- **Purpose:** the lid and seat of a low wooden hall chest; it never opens.
- **Datum:** chest centreline, closed door's front face, and this part's underside.
- **Bears on:** two upright sides, 18 mm thick, inner faces 664 mm apart, running from 22 to 435 mm behind the door face.
- **Rails below:** two, 20 mm thick, centred 160 and 400 mm back. Each has openings for 4 mm screws at the centreline and 270 mm either side. The rear openings are slots with 6 mm of travel front to back.
- **Limits:** a wall 455 mm back; at most 850 mm wide; no further forward than the feet, at 105 mm. Nothing may hang below the underside, where shoes swing past.
- **Load:** a seated adult of 90 kg.
- **Air:** dry in winter, humid in summer.
- **Needed:** 300 a year.

A seat with exposed edges wears at its corners, so this is solid oak, edge-glued from strips that run along the width. It measures 750 x 483 x 38 mm.

With 883 N at the middle of the 664 mm span, the bending moment is 147 Nm. The stress is about 1.3 MPa, which is low for oak.

Solid wood moves across its grain. At 1.5 %, the 240 mm between the rails changes by 3.6 mm, which the rear slots allow. Six 2.8 mm pilots, 21 mm deep, take the screws from below and leave the seat's face unbroken.

The front and both ends are rounded, 10 mm above and 12 mm below, with cutters that reach them from either face. The rear edge stays square against the wall. The underside is flat, clear of the swinging shoes.

The model, in CadQuery:

```python
"""Top. A panel with a rounded front and ends."""

import cadquery as cq

WIDTH = 750
DEPTH = 560
REACH = 105  # of the feet, in front of the flap
REAR = DEPTH - REACH
LONG_SCREW = (4, 40, 2.8, 4.5)
TOP_T, TOP_FRONT, TOP_UPPER_R, TOP_LOWER_R = 38, -28, 10, 12
POST_T = 20
SIDE_REAR = REAR - POST_T
RAIL_T = 20
RAIL_YS = (160, SIDE_REAR - 35)
TOP_SCREWS = (-270, 0, 270)

# Five edge-glued oak strips are drawn as one piece
top = (
    cq.Workplane("XY", origin=(0, TOP_FRONT, 0))
    .box(WIDTH, REAR - TOP_FRONT, TOP_T, centered=(True, False, False))
    .faces(">Z").edges("not >Y").fillet(TOP_UPPER_R)
    .faces("<Z").edges("not >Y").fillet(TOP_LOWER_R)
)
screw_holes = (
    cq.Workplane("XY")
    .pushPoints([(x, y) for x in TOP_SCREWS for y in RAIL_YS])
    .circle(LONG_SCREW[2] / 2)
    .extrude(LONG_SCREW[1] - RAIL_T + 1)
)

result = top.cut(screw_holes)
```
